On a fork frame the hooks pull the upper rail forward with up to 15 kN, 73 mm above the rib that it stands on, and this part must carry that pull back to a loader pad and stop the rail from twisting. Taking heights from the rib's top and depths from the rail's front face, the rail's back is at depth 35 and the pad at depth 110, up to height 178; a sliding hook fills the space to depth 35 from height 68 upward. Two hoses in 22 mm guards cross at height 53, depths 73 and 97, and a 25 x 10 mm bar crosses against the pad from height 120 to 145. A 4.76 mm backrest sheet lies on the bar's front, at depth 95 to 100 from height 120 upward; its slot for this part is 19.55 mm wide and ends just above height 178. Two go into each frame, 2,000 a year.

The shortest tie between rail, rib and pad is a plate on edge that touches all three. I laser cut it from 19.05 mm S355 and weld it on.

It holds the rail's back up to height 59, below the hook. From there its front edge slopes back to depth 70 at the top, which clears the passing hook by nearly 3 mm. A 10 mm corner cut clears the weld between rail and rib.

The hoses pass through a slot, 30 mm wide, that runs in from the pad side to depth 58. The welded pad closes it, so they are threaded through. Between slot and rib a 38 mm leg runs straight from rail to pad. In plain pull it sees 15 kN / (38 x 19) = 21 MPa. The bending peaks at the toes are higher and need a load test. A 25.5 mm notch takes the crossing bar.

CAD program (OpenSCAD, mm):

```openscad
// Knee. x runs downward, with the rib's top at x = -327; y is the depth from the rail's front face.

$fn = 96;

CORNER_R = 10;
RIB_H = 110;  // depth of the rib, on which the pad lies
BACKREST_Y = -447;
BAR_W = 25;
BAR_T = 10;
KNEE_T = 19.05;
KNEE_FOOT = 59;
KNEE_TIP = 40;
KNEE_SLOT = 30;
KNEE_SLOT_Z = 58;
PLATE_PLAY = 0.5;
PAD_TOP_Y = -505;
RAIL_SPAN = 407;
RAIL_T = 35;
UPPER_RAIL_H = 80;
RIB_Y = UPPER_RAIL_H - RAIL_SPAN;
UPPER_Y = -235;
PORT_R = 48;
FERRULE_Z = 11;
ELBOW_R = 18;
TEE_Y = UPPER_Y - PORT_R;
TEE_BRANCH = 68;
LOOP_Y = TEE_Y - TEE_BRANCH - FERRULE_Z - ELBOW_R;  // where the hoses cross the knee

module knee() {
    polygon([
        [RIB_Y, RAIL_T + CORNER_R],  // clears the weld of rail and rib
        [RIB_Y, RIB_H],
        [PAD_TOP_Y, RIB_H],
        [PAD_TOP_Y, RIB_H - KNEE_TIP],
        [RIB_Y - KNEE_FOOT, RAIL_T],
        [RIB_Y - CORNER_R, RAIL_T]
    ]);
}

module slot() {
    reach = RIB_H - KNEE_SLOT_Z - KNEE_SLOT / 2;
    translate([LOOP_Y, RIB_H])
        hull()
            for (y = [-reach, reach])
                translate([0, y])
                    circle(d = KNEE_SLOT);
}

module notch() {
    translate([BACKREST_Y - BAR_W / 2, RIB_H])
        square([BAR_W + PLATE_PLAY, 2 * BAR_T + PLATE_PLAY], center = true);
}

linear_extrude(height = KNEE_T)
    difference() {
        knee();
        slot();
        notch();
    }
```
